A hatch on our drone is held shut by a sprung latch, and I need its moving block. It runs fore and aft in a pocket 33 mm long and 8.5 mm wide, open at the top, whose floor lies 12.5 mm below the hatch's outer face. The pocket's two ends are the stops, and the stroke is 3 mm. A fixed steel pin, 3 mm in diameter, runs the length of the pocket on its middle line, 8 mm below the hatch's outer face; it guides the block. A coil spring of 4.8 mm outside diameter sits round the pin and pushes on the block's rear face with 4 to 6 N. On top goes a thumb pad, 2 mm thick, with two 2.5 mm holes 20 mm apart along the stroke, for 2.2 x 6.5 mm tapping screws. Its underside runs 0.15 mm above the hatch's outer face. Dust and temperatures from -15 to 60 °C must not jam it. With two in each aircraft, that makes 200 a year.

The pocket and the stroke give the length: 33 less 3 is 30 mm, so the block itself meets both stops. It is 8 mm wide, for 0.25 mm of play a side, and 12 mm high.

PA12 printed from powder suits it. It slides dry on steel, takes tapping screws, and needs no tool for 200 small blocks a year.

The bore for the pin is 3.3 mm, loose enough for a printed hole and some dust. It leaves 2.35 mm of wall at each side and 2.2 mm below, and the spring bears on the face round it.

The two screw holes stand right above the pin, so their depth matters. They are 1.7 mm wide and 5.5 mm deep. The screws reach 4.5 mm below the pad, and 1 mm of nylon remains between hole and bore. With the pin in the middle of the bore, the top stands 0.15 mm proud of the hatch, so that the pad is clamped to the block and not to the hatch. The bore's play lets the block sink by the same 0.15 mm, so the pad can touch the hatch and rub on it under the thumb. Once let go, block and pad weigh about 4 g, or 0.04 N, and their friction is nothing beside the spring's 4 N.

The model, in FreeCAD:

```python
"""Latch slide."""

import FreeCAD as App
import Part
from FreeCAD import Vector

BOND = 0.15  # play all round the pin, and height of the top above the hatch's outer face (z = 0)
SEAM = 0.5  # added to the depth of the screw holes
PILOT = {2.2: 1.7}  # for tapping screws
SLIDE_BLOCK = (30, 8, 12)
SLIDE_SCREWS = ((-10, 0), (10, 0))
SLIDE_PIN, SLIDE_PIN_DROP = (3, 60), 8

length, width, height = SLIDE_BLOCK
slide = Part.makeBox(length, width, height, Vector(-length / 2, -width / 2, BOND - height))
for x, y in SLIDE_SCREWS:
    slide = slide.cut(
        Part.makeCylinder(
            PILOT[2.2] / 2,
            SLIDE_PIN_DROP - SLIDE_PIN[0] + SEAM,
            Vector(x, y, BOND),
            Vector(0, 0, -1),
        )
    )
slide = slide.cut(
    Part.makeCylinder(
        SLIDE_PIN[0] / 2 + BOND,
        length,
        Vector(-length / 2, 0, -SLIDE_PIN_DROP),
        Vector(1, 0, 0),
    )
)

result = slide
Part.show(result)
```
